Grass and dust must stay off the electronics of our quadcopter. This part closes the right side between its plates. Datum: middle of the video unit, on the base plate; x outward to the right, y toward the tail, mm.

- Base plate, 2.5 thick: 2.2 holes at (12, −28.4) and (14.2, 26.6).
- Top plate underside at z 22.5. Its skirt hangs to z 19.5, inner face x 12, from y −26 to −13.
- Post, 3.5 diameter, at (9, 37.6); a sleeve round it ends at z 21.3.
- Camera cage's side plate ahead, x 11.4 to 14.4, its foot to 16.2: the rear edge stands at about y −31 up to z 8.6, slants to y −25.4 at z 16.4, then back to y −28.6 at z 22.5.
- Video unit from z 10, side face at x 16.75, M2 holes underneath at (12.75, ±12.75). Its sides must stay open for cooling.
- Control board corner at (21.3, −1.3), z 2 to 3.6; its edge by the USB socket reaches x 20 from y 1.3 to 3.3.
- Three 1.1 motor leads side by side leave along the plate at y −18.4 and at 16.8.
- A USB plug, 12.35 × 6.5, enters at 45° near y 10, with its top at about z 8.5.

It should come off without tools once the roof is lifted. 500 a year.

With no tools allowed, the cover has to hold itself, so I make it of EPDM rubber, which also stands weather and knocks. It is moulded with a wall that bulges round the board's corner. The wall is 1.4 mm thick measured sideways; square to the bulge's upper slope that leaves only about 0.8 mm.

Two 2.35 mm pegs push into the 2.2 mm plate holes. Two ears lie under the video unit. Bare ears can slide out, so each has a peg that enters the unit's screw hole, 1.6 mm high and tapering from 1.5 to 1.2 mm. The cut that lowers the wall to z 10 would take the pegs off, so the program adds them after it. With the roof off, the unit lifts clear of them by hand. A lip hooks behind the top plate's skirt. At the tail, an eye 1.4 mm thick slips over the post into a 1.2 mm gap, so the roof pinches it by 0.2 mm.

Beside the video unit the wall stops at z 10 and leaves its flanks open. Two notches, 7.6 mm wide and 2.4 mm high, pass the motor leads. Seen at 45° the USB plug is 12.35 / cos 45° = 17.5 mm wide, so its opening is 18 mm wide and 8.6 mm high. It runs into the rear notch. With no plug in, this opening lets grass and dust in to the board, so it has to be closed. A bung can't sit in it, because the board's edge reaches into the opening and an ear lies right above. So I ask the lead engineer for a further piece, without which the cover doesn't do its job: a pull-out EPDM cap that lies on the wall outside, held by a tongue in the board's USB socket. At 20 × 9.6 mm the cap overlaps the opening by 1 mm in front, behind and above; 7.2 × 2.4 mm is cut from its lower rear corner for the motor leads. The wall's outer face stands up to 0.8 mm beyond the base plate's edge here, which would leave a slot under the cap. So from the opening's front end to the motor leads the cap's foot has a rib that reaches 1.4 mm inward, over the plate. At 1.6 mm high it stays 0.4 mm below the board.

CAD program (CadQuery, mm):

```python
"""Cover right. Drawn with x outward, then mirrored by the last line: the finished part lies at negative x."""

from math import sin, tan
import cadquery as cq

M2_CLEAR = 2.2
POST_X = 9
POST_Y = 37.6
POST_D = 3.5
POST_H = 22.5
STACK = 25.5  # 25.5 x 25.5 M2 pattern of board and video unit
LUG_Z = 19.5
VIDEO_Z = 10
COVER_WALL = 1.4
COVER_SECTIONS = {
    -38: (13.2, 13.2, 1, 13.2, 12.4, 13.2, 15, 13.2),
    -26: (13.2, 13.2, 1, 13.3, 12.4, 13.5, 15, 14.2),
    -24.6: (13.5, 13.6, 11, 13.6, 12.4, 13.8, 15, 14.3),
    -17.3: (15.4, 16.8, 6, 16.3, 10.2, 15.5, 15, 14.2),
    -11.4: (19, 19.4, 1.2, 16.9, 10.2, 15.5, 15, 14),
    -4: (24.6, 24.6, 4.4, 16.9, 10.2, 15.5, 15, 14),
    1.4: (24.6, 24.6, 4.4, 16.9, 10.2, 15.5, 15, 14),
    8.6: (19.4, 19.9, 2, 16.9, 10.2, 15.5, 15, 13),
    16.6: (17.2, 18.5, 2.8, 16.6, 12.6, 14.8, 14.3, 11.8),
    28.3: (15.4, 16.4, 3.6, 15.3, 11.8, 13.9, 13.6, 11.6),
    40: (15.4, 16.4, 3.6, 15, 11.4, 14.6, 14, 12),
}
COVER_PLAN = [(13.3, 40, 0), (13.3, 29.6, 5), (20.6, 22, 0), (19.3, 3.8, 6), (24.3, -1.3, 3.5), (19.3, -6.4, 6), (19.6, -38, 0)]
COVER_SIDE = [(-30.7, 0, 0), (33.4, 0, 0), (33.4, POST_H, 0), (17, POST_H, 0), (17, VIDEO_Z, 0.8), (-17.2, VIDEO_Z, 0.8), (-17.2, LUG_Z, 0), (-26.2, LUG_Z, 0),
              (-25, 16.4, 0), (-30.9, 8.4, 0)]
COVER_EAR_W = 5.6
COVER_EAR_T = 1.4
EAR_PEG_D, EAR_PEG_H = 1.5, 1.6  # they enter the unit's lower screw holes; added after the cut to COVER_SIDE, which would take them off
COVER_PEGS, PEG_D, PEG_L, PEG_BOSS_H, PEG_EDGE = [(12, -28.4), (14.2, 26.6)], M2_CLEAR + 0.15, 2.3, 1.5, 0.3  # toe and heel push into the base plate
COVER_LIP, COVER_LIP_Y = [(13.3, 18), (13.3, LUG_Z), (11.9, LUG_Z), (11.9, 21.3), (11.3, 22), (10.5, 22), (10.5, 18)], (-25, -19.5)  # behind the top plate's skirt
EYE_STRAP = [(7, 30.5), (11.2, 30.5), (11.2, POST_Y), (7, POST_Y)]
LEAD_NOTCH_Y, LEAD_NOTCH = (-18.4, 16.8), (7.6, 2.4)  # way for the motor leads
USB_PORT_Y, USB_PORT = 10.2, (18, 8.6)  # in the right cover, for a USB-C plug of 12.35 x 6.5 at 45 degrees; a separate cap closes it
SLEEVE_D = 6.8


def outline(corners, plane="XY"):
    """A closed wire through corners (x, y, radius); the first corner is sharp."""
    wire = cq.Workplane(plane).moveTo(*corners[0][:2])
    for k, (x, y, radius) in enumerate(corners[1:], 1):
        if not radius:
            wire = wire.lineTo(x, y)
            continue
        corner = cq.Vector(x, y)
        back, on = ((cq.Vector(*corners[n % len(corners)][:2]) - corner).normalized() for n in (k - 1, k + 1))
        half = back.getAngle(on) / 2
        leg, depth = radius / tan(half), radius / sin(half) - radius
        start, middle, end = corner + back * leg, corner + (back + on).normalized() * depth, corner + on * leg
        wire = wire.lineTo(start.x, start.y).threePointArc((middle.x, middle.y), (end.x, end.y))
    return wire.close()


def cover_body(inset):
    """All that lies inside the left cover's outer face, moved in by inset along x only."""
    def section(y, foot, x1, z1, x2, z2, x3, z3, top):
        corners = [(0, -6), (foot, -6), (foot, 0), (x1, z1), (x2, z2), (x3, z3), (top, POST_H), (top, POST_H + 6), (0, POST_H + 6)]
        return cq.Wire.makePolygon([cq.Vector(x and x - inset, y, z) for x, z in corners], close=True)
    plan = [(x - inset, y, r) for x, y, r in COVER_PLAN] + [(0, COVER_PLAN[-1][1], 0), (0, COVER_PLAN[0][1], 0)]
    body = cq.Solid.makeLoft([section(y, *row) for y, row in COVER_SECTIONS.items()], True)
    return cq.Workplane(obj=body).intersect(outline(plan).extrude(2 * POST_H, both=True))


ears = (
    cq.Workplane("XY", origin=(0, 0, VIDEO_Z))
    .pushPoints([(STACK, STACK / 2), (STACK, -STACK / 2)])
    .slot2D(STACK + COVER_EAR_W, COVER_EAR_W)
    .extrude(-COVER_EAR_T)
    .intersect(cover_body(COVER_WALL / 2))
)
lead_notches = (
    cq.Workplane("YZ")
    .pushPoints([(y, 0) for y in LEAD_NOTCH_Y])
    .rect(LEAD_NOTCH[0], 2 * LEAD_NOTCH[1])
    .extrude(2 * STACK)
    .edges("|X").fillet(0.8)
)
usb_port = (
    cq.Workplane("YZ")
    .center(USB_PORT_Y, 0)
    .rect(USB_PORT[0], 2 * USB_PORT[1])
    .extrude(2 * STACK)
    .edges("|X").fillet(2.5)
)
side = outline(COVER_SIDE, "YZ").extrude(2 * STACK).cut(lead_notches).cut(usb_port)
shell = cover_body(0).cut(cover_body(COVER_WALL)).union(ears).intersect(side)

for y in (STACK / 2, -STACK / 2):
    shell = shell.union(cq.Workplane(obj=cq.Solid.makeCone(EAR_PEG_D / 2, EAR_PEG_D / 2 - 0.15, EAR_PEG_H, cq.Vector(STACK / 2, y, VIDEO_Z))))

pegs = (
    cq.Workplane("XY", origin=(0, 0, -PEG_L))
    .pushPoints(COVER_PEGS)
    .circle(PEG_D / 2)
    .extrude(PEG_L + PEG_BOSS_H)
    .faces("<Z").edges().chamfer(PEG_EDGE)
)
lip = (
    cq.Workplane("XZ", origin=(0, COVER_LIP_Y[1], 0))
    .polyline(COVER_LIP).close()
    .extrude(COVER_LIP_Y[1] - COVER_LIP_Y[0])
)
eye = (
    cq.Workplane("XY", origin=(0, 0, POST_H))
    .polyline(EYE_STRAP).close()
    .extrude(-COVER_EAR_T)
    .moveTo(POST_X, POST_Y).circle(SLEEVE_D / 2)
    .extrude(-COVER_EAR_T)
    .moveTo(POST_X, POST_Y).hole(POST_D)
)

result = shell.union(pegs).union(lip).union(eye).mirror("YZ")
```
